- This part closes the front of a robot's wrist: it clamps the tool flange's bearing and carries the lip seal that keeps the oil in.
- Datum: the front face of the fixed aluminium housing, Ø102, measured outward along the axis.
- The bearing's outer ring, Ø86, stands 0.03 proud of that face. Everything inside Ø78 turns.
- A 1 mm O-ring lies in a rebate round the ring, out to Ø89. The face beyond it is free.
- Lip seal: 75 x 85 x 5, on the turning Ø75 shaft.
- The flange widens to Ø88 from 9 mm out.
- A 3 mm gauge pin must find a hole at 180°, 4 mm out, to set the axis's zero.
- Load: 353 N outward, or sideways 82 mm out. Coolant outside, oil inside.
- 3,000 a year.

A round ring with a stepped bore is a plain turning job. Tube in 6061 wastes little metal and expands with the aluminium housing; black anodising protects it from coolant.

The ring is 102 mm across, flush with the housing, and 8 mm high, which leaves 1 mm to the turning flange. Its inner lip has a bore of 81 mm: it presses on the bearing's outer ring and clears everything that turns inside 78. The lip is 3 mm thick. Above it, an 85 mm seat takes the full 5 mm of the seal, with a chamfer to lead it in.

Eight M3 screws sit on a 94 mm circle, in the land outside the O-ring, with their heads sunk below the front face. The sideways load tips the ring with 353 × 0.082 = 29 N m. The worst screw then carries 4 × 29 / (8 × 0.094) = about 150 N.

The gauge hole lies midway between two screws.

The part in build123d (millimetres):

```python
"""Seal holder. z runs outward from the wrist's centre; the housing's front face, the brief's datum, lies at z = 58."""

import math
from collections import namedtuple
from build123d import *

X, Y, Z = Vector(1, 0, 0), Vector(0, 1, 0), Vector(0, 0, 1)
STOCK = 2.5  # on cast faces that are machined
LEAD_IN = 0.8
PITCH = {3: 0.5, 4: 0.7, 5: 0.8, 6: 1, 8: 1.25, 10: 1.5, 12: 1.75, 16: 2, 20: 2.5}
TAP_DRILL = {3: 2.5, 4: 3.3, 5: 4.2, 6: 5, 8: 6.8, 10: 8.5, 12: 10.2, 16: 14}
CLEAR = {3: 3.4, 4: 4.5, 5: 5.5, 6: 6.6, 8: 9, 10: 11, 12: 13.5, 16: 18, 20: 22}
SPOT = {3: 6, 4: 8, 5: 10, 6: 11, 8: 15, 10: 18, 12: 20, 16: 33}
DRILL_POINT = math.tan(math.radians(20)) / 2  # of a 140 degree drill, for each mm of diameter
Pocket = namedtuple("Pocket", "name way at size depth above cored fit turn", defaults=(0, STOCK + 0.5, 0, False, 0))
Counterbore = namedtuple("Counterbore", "name way at d above")
Drilled = namedtuple("Drilled", "name way at d depth tip", defaults=(DRILL_POINT,))
Reamed = namedtuple("Reamed", "name way at d depth tip", defaults=(DRILL_POINT,))
Tapped = namedtuple("Tapped", "name way at d depth")


class SlipSeat(Pocket):
    """A bored seat that its rings slide into; its edge is only deburred."""


class Groove(Pocket):
    """A round groove for an O-ring; its size is its mean diameter."""
    width = 3


class OblongGroove(Pocket):
    """A groove for an O-ring round an oblong room; its size is that of its middle line."""
    width = 2


def on(point, way, turn=0):
    """The place whose z axis is `way`, turned about it."""
    return Plane(Vector(point), x_dir=Y if abs(way.X) > 0.7 else X, z_dir=way).location * Rot(0, 0, turn)


def point(frame, *p):
    return (frame * Pos(Vector(*p))).position


def circle(centre, way, pcd, angles, start=0):
    """Points on a bolt circle: so many, evenly spaced, or at the listed angles."""
    if isinstance(angles, int):
        angles = [k * 360 / angles for k in range(angles)]
    return [point(on(centre, way, start + a), pcd / 2, 0, 0) for a in angles]


def moved(points, by):
    return [Vector(p) + by for p in points]


def through(tapped, grip):
    """The clearance holes for those threads, in the piece that they hold."""
    return Drilled(tapped.name, tapped.way, moved(tapped.at, tapped.way * grip), CLEAR[tapped.d], grip + 0.5)


def seats(tapped, grip, above):
    """The flat seats under those screws' heads."""
    return Counterbore(tapped.name, tapped.way, moved(tapped.at, tapped.way * grip), SPOT[tapped.d], above)


def zero_hole(way, at):
    """Each axis has one on either link; a mastering gauge with two pins drops into the pair only at the axis's zero."""
    return Reamed("zero hole", way, [at], 3, 4)


def drill_depth(cut):
    return cut.depth + (2 * PITCH[cut.d] if isinstance(cut, Tapped) else 1 if isinstance(cut, Reamed) else 0)


def pilot_drill(cut):
    return TAP_DRILL[cut.d] if isinstance(cut, Tapped) else round(cut.d) - 0.15 if isinstance(cut, Reamed) else cut.d


def cutters(cuts):
    """The solids that machined features take away."""
    solids = []
    for cut in cuts:
        if isinstance(cut, Counterbore):
            tool = Solid.make_cylinder(cut.d / 2, cut.above)
        elif isinstance(cut, Groove):
            tool = turned(tube(cut.size - cut.width, cut.size + cut.width, -cut.depth, 0.2))
        elif isinstance(cut, OblongGroove):
            tool = slab(level(-cut.depth) * (centred(cut.size, cut.width / 2) - centred(cut.size, -cut.width / 2)), Z * (cut.depth + 0.2))
        elif isinstance(cut, Pocket) and isinstance(cut.size, tuple):
            tool = slab(level(-cut.depth) * Rot(0, 0, cut.turn) * centred(cut.size), Z * (cut.depth + cut.above))
        elif isinstance(cut, Pocket):
            d = cut.size
            mouth = [(d, -LEAD_IN), (d + 2 * LEAD_IN, 0), (d + 2 * LEAD_IN, 0.2), (0, 0.2)] if cut.fit and not isinstance(cut, SlipSeat) else [(d, cut.above), (0, cut.above)]
            tool = turned([(0, -cut.depth), (d, -cut.depth), *mouth])
        else:
            d, deep = pilot_drill(cut), drill_depth(cut)
            step = [(d, -cut.depth), (cut.d, -cut.depth)] if isinstance(cut, Tapped) else [(cut.d, -deep)] if isinstance(cut, Reamed) else []
            tool = turned([(0, -deep - d * getattr(cut, "tip", DRILL_POINT)), (d, -deep), *step, (cut.d, 0.2), (0, 0.2)])
        solids += [on(p, cut.way) * tool for p in cut.at]
    return solids


def level(z):
    return Plane.XY.offset(z)


def outline(corners):
    """A face through corners (u, v), or (u, v, radius) where they are rounded."""
    points, bends, edges = [Vector(*c[:2]) for c in corners], [], []
    for k, (p, corner) in enumerate(zip(points, corners)):
        if len(corner) < 3 or not corner[2]:
            bends.append([p])
            continue
        r, a, b = corner[2], (points[k - 1] - p).normalized(), (points[(k + 1) % len(points)] - p).normalized()
        half = math.acos(a.dot(b)) / 2
        bends.append([p + a * r / math.tan(half), p + (a + b).normalized() * (r / math.sin(half) - r), p + b * r / math.tan(half)])
    for bend, following in zip(bends, bends[1:] + bends[:1]):
        if len(bend) == 3:
            edges.append(Edge.make_three_point_arc(*bend))
        if (bend[-1] - following[0]).length > 1e-6:
            edges.append(Edge.make_line(bend[-1], following[0]))
    return Face(Wire(edges))


def oblong(u0, u1, v0, v1, r=0):
    return outline([(u0, v0, r), (u1, v0, r), (u1, v1, r), (u0, v1, r)])


def centred(size, grown=0):
    """An oblong of (width, height, corner radius) about the origin, so much larger all round."""
    w, h, r = size
    return oblong(-w / 2 - grown, w / 2 + grown, -h / 2 - grown, h / 2 + grown, r + grown)


def slab(face, along, edge=0):
    """That face extruded, with the edge at its far end rounded."""
    solid = Solid.extrude(face, along)
    return solid.fillet(edge, max(solid.faces(), key=lambda f: f.center().dot(along)).edges()) if edge else solid


def turned(profile):
    """A solid of revolution about z, from corners (diameter, z) or (diameter, z, radius)."""
    return Solid.revolve(Plane.XZ * outline([(c[0] / 2, *c[1:]) for c in profile]), 360, Axis.Z)


def tube(bore, d, z0, z1, edge=0):
    if not edge:
        return [(bore, z0), (d, z0), (d, z1), (bore, z1)]
    return [(bore, z0), (d - 2 * edge, z0), (d, z0 + edge), (d, z1 - edge), (d - 2 * edge, z1), (bore, z1)]


HOUSING_D = 102
HOUSING_FRONT = 58
HOLDER_SCREWS = Tapped("seal holder screws", Z, circle((0, 0, HOUSING_FRONT), Z, 94, 8, 22.5), 3, 7)
HOLDER_ZERO = zero_hole(-X, (-HOUSING_D / 2, 0, HOUSING_FRONT + 4))
SEAL_HOLDER = [(81, HOUSING_FRONT), (HOUSING_D, HOUSING_FRONT), (HOUSING_D, 65.5), (HOUSING_D - 1, 66), (86, 66), (85, 65.2), (85, 61), (81, 61)]
SEAL_HOLDER_CUTS = [seats(HOLDER_SCREWS, 4.5, 4), through(HOLDER_SCREWS, 4.5)]
profile = SEAL_HOLDER
cuts = [*SEAL_HOLDER_CUTS, HOLDER_ZERO]

with BuildPart() as piece:
    add(turned(profile))
    if cuts:
        add(cutters(cuts), mode=Mode.SUBTRACT)

result = piece.part
```
